An indoor delivery robot needs a shelf for its navigation computer (1.1 kg, M3 holes 174 x 80 mm about the centre) and its router (M3 holes at x = −118 and −26, y = −88), with the shelf's top 370 mm above the floor. The shelf also braces six 20 mm square uprights and holds them square when someone shoves the head with 50 N. Measured from the robot's upright axis, with y rearward, the faces that it meets are at x = ±140 (uprights at y = 20), y = −125 and y = 140 (uprights at x = ±75). M5 screws come from outside through the uprights, 18 mm below the shelf's top; the front pair starts at this level and has no footing below. Cables rise through two 30 mm grommets at (±55, 104), and the yearly need is 1,500.

Bracing asks for depth at the joints, and a flat plate has none. So the deck is a shallow tray: 3 mm 5052, laser-cut, with four flanges turned down to 27 mm. This alloy bends at a radius equal to its thickness and needs no paint indoors.

Each flange lies flat against its uprights and holds the nuts, pressed into 6.4 mm holes, so every frame screw is driven from outside. The front flange supports the hanging pair of uprights in the same way, together with whatever ties them higher up.

Across the width the tray measures 279.4 mm between uprights 280 mm apart. That 0.3 mm a side lets it pass between them, and the screws draw the gap shut.

The corners are left open, so the flanges bend without meeting and nothing is welded. Six M3 threads for computer and router are tapped straight into the sheet: 3 mm is six turns, enough for units this light.

The model, in build123d:

```python
"""Computer deck."""

import math
from build123d import *

DECK_T, FLANGE_H, FLANGE_SCREW = 3, 27, 18
COMPUTER_Z = 370
DECK_X = 140
DECK_FRONT = -125
DECK_REAR = 140
PROFILE = 20
DECK_PLAY = 0.3
SIDE_AT, FRONT_AT, REAR_AT = (DECK_X + PROFILE / 2, 20), (75, DECK_FRONT - PROFILE / 2), (75, DECK_REAR + PROFILE / 2)
GROMMET_HOLE = 30
COMPUTER_GROMMETS = [(55, 104), (-55, 104)]
COMPUTER_Y = 0
COMPUTER_HOLES = (174, 80)
ROUTER_AT = (-72, -88)
ROUTER_HOLES = 92
CLINCH = {4: (5.4, 7.9, 2), 5: (6.4, 8.7, 2)}  # clinch nuts: hole, body, height
UP = (0, 0, 1)
DOWN = (0, 0, -1)
AHEAD = (0, -1, 0)
ASTERN = (0, 1, 0)
SIDES = (1, -1)  # left, right


def tan(a):
    return math.tan(math.radians(a))


def grid(pitch, x=0, y=0):
    """The four corners of a hole pattern."""
    return [(x + i * pitch[0] / 2, y + j * pitch[1] / 2) for i in SIDES for j in SIDES]


def facing(at, way=UP, across=None):
    """A place whose z points that way."""
    return Plane(at, x_dir=across or ((0, 1, 0) if abs(tuple(way)[0]) > 0.9 else (1, 0, 0)), z_dir=way).location


def outline(points, plane=Plane.XY, radius=0):
    """A closed outline; a third number in a point rounds that corner, radius all others."""
    with BuildSketch(plane) as sketch:
        with BuildLine():
            Polyline(*[p[:2] for p in points], close=True)
        make_face()
        for p in points:
            if r := p[2] if len(p) > 2 else radius:
                fillet(sketch.vertices().sort_by_distance((p[0], p[1], 0))[0], r)
    return sketch.sketch


def peg(at, way, d, length, draft=0):
    """A round boss or bore from a point; with draft it widens on its way."""
    plane = Plane(at, z_dir=way)
    return Solid.make_cone(d / 2, d / 2 + length * tan(draft), length, plane) if draft else Solid.make_cylinder(d / 2, length, plane)


def folded(points, t, plane, width):
    """Sheet t thick to the left of a line of corners, bent with an inner radius of t; width lies evenly about the plane."""
    ways = [(Vector(b) - Vector(a)).normalized() for a, b in zip(points, points[1:])]
    near, far = [], []
    for p, u, v in zip(points, ways[:1] + ways, ways + ways[-1:]):
        turn, q = u.cross(v).Z, Vector(p) + Vector(-u.Y - v.Y, u.X + v.X) * t / (1 + u.dot(v))
        radii = (0, 0) if abs(turn) < 1e-6 else (2 * t, t) if turn > 0 else (t, 2 * t)
        near.append((*p, radii[0]))
        far.append((q.X, q.Y, radii[1]))
    with BuildPart() as solid:
        extrude(outline(near + far[::-1], plane), width / 2, both=True)
    return solid.part


def bores(points, d, z, depth, way=DOWN):
    """Upright holes at (x, y) points, from height z."""
    return [peg((p[0], p[1], z), way, d, depth) for p in points]


def mirrored(points):
    """A closed outline from the corners of its left half."""
    return [*points, *[(-p[0], *p[1:]) for p in points[::-1] if p[0]]]


COMPUTER_SCREWS = grid(COMPUTER_HOLES, 0, COMPUTER_Y) + [(ROUTER_AT[0] + s * ROUTER_HOLES / 2, ROUTER_AT[1]) for s in SIDES]
FLANGE_X = DECK_X - DECK_PLAY


def tray_deck(top):
    """A deck with four flanges turned down against the uprights."""
    x, front, rear, low = FLANGE_X - 2 * DECK_T, DECK_FRONT + 2 * DECK_T, DECK_REAR - 2 * DECK_T, top - FLANGE_H
    half = FRONT_AT[0] + PROFILE / 2
    with BuildPart() as deck:
        extrude(outline(mirrored([(x, front, 8), (x, 100, 8), (half + 12, rear, 8)]), Plane.XY.offset(top)), DECK_T, dir=DOWN)
        add(folded(mirrored([(FLANGE_X, low), (FLANGE_X, top)]), DECK_T, Plane.XZ, 170))
        add(folded([(DECK_REAR, low), (DECK_REAR, top), (DECK_FRONT, top), (DECK_FRONT, low)], DECK_T, Plane.YZ, 2 * half))
        add([peg(p.position, -p.z_axis.direction, CLINCH[5][0], DECK_T) for p in flange_nuts(top - FLANGE_SCREW)], mode=Mode.SUBTRACT)
    return deck.part


def flange_nuts(z, rear=True):
    """Clinch nuts inside a deck's flanges, for screws that come from outside through the side, front and rear uprights."""
    return ([facing((s * (FLANGE_X - DECK_T), SIDE_AT[1], z), (-s, 0, 0), UP) for s in SIDES] + [facing((s * FRONT_AT[0], DECK_FRONT + DECK_T, z), ASTERN, UP) for s in SIDES]
            + [facing((s * REAR_AT[0], DECK_REAR - DECK_T, z), AHEAD, UP) for s in SIDES if rear])


with BuildPart() as deck:
    add(tray_deck(COMPUTER_Z))
    add(bores(COMPUTER_SCREWS, 3, COMPUTER_Z, DECK_T) + bores(COMPUTER_GROMMETS, GROMMET_HOLE, COMPUTER_Z, DECK_T), mode=Mode.SUBTRACT)

result = deck.part
```
